Design the tray that carries the electronics in an underwater drone's dry 140 mm tube, 40 a year. With its underside on the tube's axis (x across, y aft, mm), it rests on two brackets with M3 threads at x = ±53, y = 76 and 88, and screws at the nose to a camera carrier whose back is at y = −109.5, by M3 at x = ±43, 8 below; a 39 mm camera board stands across its plane to y = −101. Above go a computer (holes 58 x 49 about (−10, −62)) and a power board (94 x 32 about (0, 3)); below, battery straps on M3 at x = ±53, y = −83.6 and 33.6; four speed controllers on each face, y = 77 to 111, need cooling and leads through the tray, as does the battery, and the 2.3 kg load, centred near y = −25, must hang from the rear alone during service.

Controllers on both faces need a tray that conducts heat, so I use 3 mm 5052-H32 sheet. It is laser cut, its front is folded down, and the threads are tapped in a jig.

It is 116 mm wide. The fold makes two tabs, each 30 mm wide, with M3 threads for the camera carrier. Between them a 56 mm notch runs back to y = −93 and clears the camera board.

Two slots of 38 x 14 mm pass the lower controllers' leads, and one of 10 x 22 mm the battery's. They leave only 30 mm of width at y = 68, the weakest section. With the tray held by its rear alone, 22.6 N × 93 mm on 45 mm³ gives 47 MPa, about a quarter of yield.

The boards' holes are 4.2 mm, for pressed-in standoffs.

The model, in CadQuery:

```python
"""Tray. Carries boards, battery and camera carrier, and spreads the speed controllers' heat."""

import math
import cadquery as cq

CARRIER_FLOOR_Y = -112
CARRIER_WALL = 2.5
CARRIER_SCREW_X, TAB_SCREW_Z = 43, -8
TRAY_WIDTH, TRAY_THICK, TRAY_BEND, TAB_DROP = 116, 3, 4, 18
TAB_X, NOTCH_Y, TRAY_REAR = 28, -93, 112
BRACKET_X = 53
TRAY_SCREW_Y = (76, 88)
TRAY_FRONT = CARRIER_FLOOR_Y + CARRIER_WALL
BATTERY = (88, 146, 46)
BATTERY_Y = -25
CRADLE_BEND = 2
CRADLE_WIDTH = 24
CRADLE_SCREW_X = 53
ESC_X = (-37, -17, 17, 37)
ESC_SLOT_Y, ESC_SLOT, SLOT_CORNER = 68, (38, 14), 3
BATTERY_SLOT_Y = 68
BATTERY_SLOT = (10, 22)
STANDOFF_D = 4.2
COMPUTER_Y = -62
COMPUTER_HOLES = [(x, y) for x in (-39, 19) for y in (-24.5, 24.5)]  # Raspberry Pi pattern, 58 x 49, M2.5
POWER_Y = 3
POWER_HOLES = (94, 32)
CLEAR = {2.5: 2.9, 3: 3.4, 4: 4.5, 5: 5.5, 6: 6.6}


def corners(size, y=0):
    return [(sx * size[0] / 2, y + sy * size[1] / 2) for sx in (-1, 1) for sy in (-1, 1)]


COMPUTER_PLACES, POWER_PLACES = [(x, COMPUTER_Y + y) for x, y in COMPUTER_HOLES], corners(POWER_HOLES, POWER_Y)
STOP_AT = CRADLE_BEND + 1
CRADLE_Y = [BATTERY_Y + s * ((BATTERY[1] - CRADLE_WIDTH) / 2 - STOP_AT + 0.6) for s in (-1, 1)]
STRAP_PLACES = [(s * CRADLE_SCREW_X, y) for y in CRADLE_Y for s in (-1, 1)]
TRAY_SLOTS = [((s * sum(ESC_X[2:]) / 2, ESC_SLOT_Y), ESC_SLOT) for s in (-1, 1)] + [((0, BATTERY_SLOT_Y), BATTERY_SLOT)]
TRAY_SCREW_PLACES = [(s * BRACKET_X, y) for y in TRAY_SCREW_Y for s in (-1, 1)]


def folded_down(free_end, corner, drop, width, t, bend):
    """A strip on z = 0 that runs along Y from its free end to a corner, where it is folded down."""
    inner = corner + math.copysign(t, free_end - corner)
    bend_start = inner + math.copysign(bend, free_end - corner)
    return (
        cq.Workplane("YZ")
        .moveTo(free_end, 0)
        .lineTo(free_end, t)
        .lineTo(bend_start, t)
        .tangentArcPoint((corner, -bend), relative=False)
        .lineTo(corner, -drop)
        .lineTo(inner, -drop)
        .lineTo(inner, -bend)
        .tangentArcPoint((bend_start, 0), relative=False)
        .close()
        .extrude(width / 2, both=True)
    )


def tray_openings():
    """The notch between the tabs, and slots for the leads."""
    openings = cq.Workplane("XY")
    for (x, y), (length, width) in [((0, NOTCH_Y - 25), (2 * TAB_X, 50)), *TRAY_SLOTS]:
        openings = openings.add(
            cq.Workplane("XY").box(length, width, 60).edges("|Z").fillet(SLOT_CORNER).translate((x, y, 0))
        )
    return openings.vals()


tray = folded_down(TRAY_REAR, TRAY_FRONT, TAB_DROP, TRAY_WIDTH, TRAY_THICK, TRAY_BEND)
for opening in tray_openings():
    tray = tray.cut(cq.Workplane(obj=opening))
for places, d in ((COMPUTER_PLACES + POWER_PLACES, STANDOFF_D), (STRAP_PLACES, 3), (TRAY_SCREW_PLACES, CLEAR[3])):
    tray = tray.cut(cq.Workplane("XY").pushPoints(places).circle(d / 2).extrude(30, both=True))

tray = (
    tray.copyWorkplane(cq.Workplane("XZ", origin=(0, TRAY_FRONT, 0)))
    .pushPoints([(s * CARRIER_SCREW_X, TAB_SCREW_Z) for s in (-1, 1)])
    .hole(3, TRAY_THICK + 1)
)

result = tray
```
